This leg holds up the free end of a measuring machine's beam and glides over the granite table on one air pad. Take the pad's middle on the table as datum, y to the rear. The beam's flat underside is 955 mm up, from y 8 to 50; ahead of it the underside rises forward at 30°, and its upright back face lies at y 60, with a 10 mm chamfer between the two. Four M8 screws at x ±20, 990 and 1020 mm up, and a 6 mm dowel between them enter that face from behind. Below, the pad's carrier ends in a shoulder 19 mm up and takes two M5 screws from the inner side, 28 mm up at y ±46. The pad's M12 screw and lock nut, 28 to 37 mm up, are set on site from the outer side, and a 4 mm air hose runs down to the pad. The load is about 550 N; 200 are needed a year.

With only 550 N to carry, the leg needs stiffness at low moving mass, and it needs a way inside for the hose. A closed 80 x 140 mm tube gives both. At 200 a year an extrusion in 6063-T6 suits it, because the wall can be thick only where it works: 4 mm on three sides and 10 mm at the back.

That back wall runs on 80 mm above the seat as an upright behind the beam, and takes the four M8 screws and the dowel. The top is milled to a level seat. In front of it the side walls follow the beam's slope 1 mm away, so that the beam rests on the flat alone. For the same reason the corner at each end of the seat has a radius of only 6 mm: the beam's edges would foul radii of 10.5 mm by 0.03 mm in front and 0.01 mm behind. Those of 6 mm clear the front edge by 0.4 mm and the rear one by 4 mm, measured along the seat.

At the foot, a notch 84 mm wide and 150 mm high in the outer wall lets in key and spanner for the pad's screw. Four M4 threads beside it hold a cover.

Screws and the dowel alone fasten the leg. Four 9 mm holes for the M8 screws and a reamed 6.02 mm hole for the dowel, at x 0 and 1005 mm up, go through the upright; two 5.5 mm holes for the M5 screws go through the inner wall; and the cover's four M4 threads go through the outer wall, at y ±50, 47 and 159 mm up.

The model, in build123d:

```python
"""Support leg."""

import math
from functools import cache
from build123d import *

def cos(degrees):
    return math.cos(math.radians(degrees))


def tan(degrees):
    return math.tan(math.radians(degrees))


TABLE_Z = 700
SUPPORT_Y = 1615
SUPPORT_W = 80
SUPPORT_D = 140
SUPPORT_WALL = 4
SUPPORT_BACK = 10
SOLE_SHOULDER = 19
ACCESS_W = 84
ACCESS_H = 150
SUPPORT_Z = TABLE_Z + SOLE_SHOULDER
BEAM_Y = 1450
BEAM_Z = 1755
SLOPE = 30
BEAM_BACK = 225
BEAM_BOTTOM = -100
UPRIGHT_H = 80
SEAT_R = 6  # small enough to clear the beam's edges
# Mouth, direction, diameter and depth of each hole. Heights count from the table; threads are drawn at their full diameter
BORES = [
    *[((x, SUPPORT_D / 2, z), (0, -1, 0), 9, SUPPORT_BACK) for x in (-20, 20) for z in (990, 1020)],  # M8 screws into the beam
    ((0, SUPPORT_D / 2, 1005), (0, -1, 0), 6.02, SUPPORT_BACK),  # reamed for the beam's dowel
    *[((SUPPORT_W / 2, y, 28), (-1, 0, 0), 5.5, SUPPORT_WALL) for y in (-46, 46)],  # M5 screws into the pad's carrier
    *[((-SUPPORT_W / 2, y, z), (1, 0, 0), 4, SUPPORT_WALL) for y in (-50, 50) for z in (47, 159)],  # M4 threads for the cover
]


def outline(plane, corners, *windows):
    """A sketch through corners (u, v) or (u, v, radius), less windows given in the same way."""
    with BuildSketch(plane) as drawn:
        for ring in (corners, *windows):
            Polygon(*[c[:2] for c in ring], align=None, mode=Mode.ADD if ring is corners else Mode.SUBTRACT)
            for corner in (c for c in ring if len(c) > 2 and c[2]):
                fillet(drawn.vertices().sort_by_distance((*corner[:2], 0))[0], corner[2])
    return drawn.sketch


def rect(u0, u1, v0, v1, radius=0):
    return [(u0, v0, radius), (u1, v0, radius), (u1, v1, radius), (u0, v1, radius)]


def centred(width, height, radius=0):
    return rect(-width / 2, width / 2, -height / 2, height / 2, radius)


def holes():
    """Cuts the holes that BORES lists."""
    tools = []
    for (x, y, z), along, d, depth in BORES:
        tools.append(Solid.make_cylinder(d / 2, depth, Plane((x, y, z - SOLE_SHOULDER), z_dir=along)))
    add(tools, mode=Mode.SUBTRACT)


def slope_z(y, off=0):
    """Height of the beam's upper slope at y, or of a plane that lies off it."""
    return y * tan(SLOPE) + off / cos(SLOPE)


def slope_y(z, off=0):
    return (abs(z) - off / cos(SLOPE)) / tan(SLOPE)


SUPPORT_H = BEAM_Z + BEAM_BOTTOM - SUPPORT_Z
SUPPORT_ROOM = rect(SUPPORT_WALL - SUPPORT_W / 2, SUPPORT_W / 2 - SUPPORT_WALL, SUPPORT_WALL - SUPPORT_D / 2, SUPPORT_D / 2 - SUPPORT_BACK, 4)
SUPPORT_SECTION = (centred(SUPPORT_W, SUPPORT_D, 8), SUPPORT_ROOM)
SUPPORT_SEAT = [(BEAM_Y - SUPPORT_Y + y, BEAM_Z - SUPPORT_Z + z, r) for y, z, r in (
    (70, -slope_z(70, 1), 0), (slope_y(BEAM_BOTTOM, 1), BEAM_BOTTOM, SEAT_R), (BEAM_BACK, BEAM_BOTTOM, SEAT_R), (BEAM_BACK, 0, 0))]
ACCESS_NOTCH = rect(-ACCESS_W / 2, ACCESS_W / 2, -20, ACCESS_H, 12)


@cache
def make_support_leg():
    """Key and spanner reach the pad's screw through the notch in its outer wall, at -x.

    The origin lies over the pad's middle at the carrier's shoulder, 19 mm above the table.
    """
    with BuildPart() as leg:
        extrude(outline(Plane.XY, *SUPPORT_SECTION), SUPPORT_H + UPRIGHT_H)
        extrude(outline(Plane.YZ, [*SUPPORT_SEAT, (SUPPORT_SEAT[0][0], SUPPORT_SEAT[-1][1])]), SUPPORT_W, both=True, mode=Mode.SUBTRACT)
        extrude(outline(Plane.YZ, ACCESS_NOTCH), -SUPPORT_W, mode=Mode.SUBTRACT)
        holes()
    return leg.part


result = make_support_leg()
```
